A 1.4 kg battery pack, 65 × 150 mm and 75 mm high, with its edges rounded to 5 mm, must not shift when an indoor robot bumps something; reckon with 70 N sideways in any direction. The cradle under it stands on a flat bracket, 55 mm wide across the pack's short side. From the pack's centre, the bracket has 4.5 mm holes at 38 mm to either side along the pack's length, reachable from below only. Two straps, 20 mm wide and centred 60 mm to either side, pull the pack down and wrap round the bracket. The pack's plug leaves one long side, 45 mm above its base. Production is 20 a year.

The straps already hold the pack down, so the cradle only has to stop it sliding. A 2 mm sheet of 5052-H32 with four lips does that: one laser cut and four bends.

The lips leave 1 mm of play on each side of the pack and rise 13 mm above the floor, well under the plug. The side lips are 50 mm wide, so they end 25 mm short of the straps. The end lips are 22 mm wide and the weaker ones: 70 N at the tip, 14 mm above the middle of the base sheet, gives about 70 × 14 / 14.7 = 67 MPa, still well below yield.

The base is 55 × 142 mm. Its width matches the bracket, so the straps run up without a ledge, and its length supports their whole width. Two 4 mm holes take flush pressed-in studs, which leave nothing under the pack and are fastened from below.

The model, in OpenSCAD:

```openscad
// Battery cradle.

$fn = 96;

PLATE = 3;
SHEET = 2;
SHEET_BEND = 2;
BRIDGE_L = 55;
BATTERY_W = 65;
BATTERY_L = 150;
CRADLE_L = 142;
CRADLE_LIP = 15;
CRADLE_PLAY = 1;
CRADLE_SIDE_LIP = 50;
CRADLE_END_LIP = 22;
CRADLE_STUD = 4;
CRADLE_STUD_SPAN = 76;
EPS = 0.01;

// Section of a flange in sheet: its bend starts at x = 0 and turns up.
module upstand(height) {
    outer = SHEET_BEND + SHEET;
    intersection() {
        translate([0, outer])
            difference() {
                circle(outer);
                circle(SHEET_BEND);
            }
        square(outer);
    }
    translate([SHEET_BEND, outer])
        square([SHEET, height - outer]);
    // Root that runs into the base
    translate([-EPS, 0])
        square([EPS, SHEET]);
}

CRADLE_SIDE_BEND = BATTERY_W / 2 + CRADLE_PLAY - SHEET_BEND;
CRADLE_END_BEND = BATTERY_L / 2 + CRADLE_PLAY - SHEET_BEND;

module cradle_base() {
    difference() {
        union() {
            offset(r = PLATE)
                square([BRIDGE_L - 2 * PLATE, CRADLE_L - 2 * PLATE], center = true);
            square([2 * CRADLE_SIDE_BEND, CRADLE_SIDE_LIP], center = true);
            square([CRADLE_END_LIP, 2 * CRADLE_END_BEND], center = true);
        }
        for (y = [-1, 1] * CRADLE_STUD_SPAN / 2)
            translate([0, y])
                circle(d = CRADLE_STUD);
    }
}

module flange(start, width) {
    translate([start, 0, 0])
        rotate([90, 0, 0])
            linear_extrude(width, center = true)
                upstand(CRADLE_LIP);
}

module cradle() {
    linear_extrude(SHEET)
        cradle_base();
    for (a = [0, 180]) {
        rotate([0, 0, a])
            flange(CRADLE_SIDE_BEND, CRADLE_SIDE_LIP);
        rotate([0, 0, a + 90])
            flange(CRADLE_END_BEND, CRADLE_END_LIP);
    }
}

cradle();
```
